- The fin on which the stern of a survey boat rests and slides when it is beached. It keeps the propeller's duct off the sand.
- Datum: the foot of the pod's ramp on the keel line, with y aft and z up.
- The ramp, 1.5 mm aluminium, rises aft at 30°. A stiffener crosses inside it at y = 290. The fin stands under the ramp.
- A flat runner, 32 mm wide and 3 mm thick, runs along the fin's foot and 6 mm past each end. Its underside is at z = 1.
- The duct's lowest point is at y = 424, z = 25. It must not touch when the bows are lifted 12°.
- Loads: about 250 N upward, and 250 N sideways at the rear end when the stern is dragged round.
- Water for the propeller passes on both sides.
- 50 a year.

The duct decides how far aft the fin must reach. With the fin's heel at y = 320 the runner ends at 326. From there the line to the duct's lowest point rises 24 mm in 98 mm, or nearly 14°, so the bows can be lifted the 12° asked.

The fin is a flat plate, laser-cut from 5 mm 5052-H32 to weld to the pod, and tumbled to break its edges. Its top edge follows the ramp from y = 40 to 300. The rear corner thus ends close to the inner stiffener, and the thin ramp does not take the heel's load alone. The foot is level at z = 4, on the runner.

Upward load runs in the plate's plane and is easy. Sideways load sets the thickness: 250 N under the heel act 156 mm from the ramp. That is 39 N·m on a weld 300 mm long, a mean of 31 MPa in the 5 mm plate. The plate has no window. One with a rim 40 mm wide would save weight, but the rear rim would carry nearly all of this load, and it yields at 32 N·m, or at 12 N·m in 3 mm plate.

The ramp takes half of the moment on each side of the fin. In 1.5 mm sheet that is a mean of 173 MPa, and welded 5052 yields at about 90 MPa, so the fin would be left leaning. The ramp's designer is therefore asked for 3 mm, with the added thickness on the outside, where it still clears the raised duct by almost 5 mm. The mean in the ramp is then 43 MPa. The fin's top edge is drawn for that ramp, 1.7 mm lower than for the thin one. Both figures are means, and the stress peaks toward the rear corner, so a drag test must confirm them.

The model, in FreeCAD:

```python
"""Pod skeg. Carries the keel line aft to the thruster, so that the raised duct stays clear of the beach. Built about the foot of the ramp, but from x = 0 to 5: on the boat it is shifted by half its thickness, to stand astride the keel line."""

import math
import FreeCAD as App
import Part
from FreeCAD import Vector

RAMP_T = 3  # asked of the ramp's designer: 1.5 would yield beside the fin's weld
POD_RAMP_Y = 2000
POD_RAMP = 30
SKEG = (2040, 2320, 2300)
SKEG_T = 5  # solid, for the stern is also dragged sideways
RUNNER_Z = 1
RUNNER_T = 3


def under_ramp(y):
    """The height of the ramp's outside over the keel."""
    slope = math.radians(POD_RAMP)
    return (y - POD_RAMP_Y) * math.tan(slope) - RAMP_T / math.cos(slope)


(nose, heel, head), foot = SKEG, RUNNER_Z + RUNNER_T
points = [Vector(0, y - POD_RAMP_Y, z) for y, z in ((nose, foot), (heel, foot), (head, under_ramp(head)), (nose, under_ramp(nose)))]
outline = Part.makePolygon([*points, points[0]])

result = Part.Face(outline).extrude(Vector(SKEG_T, 0, 0))
Part.show(result)
```
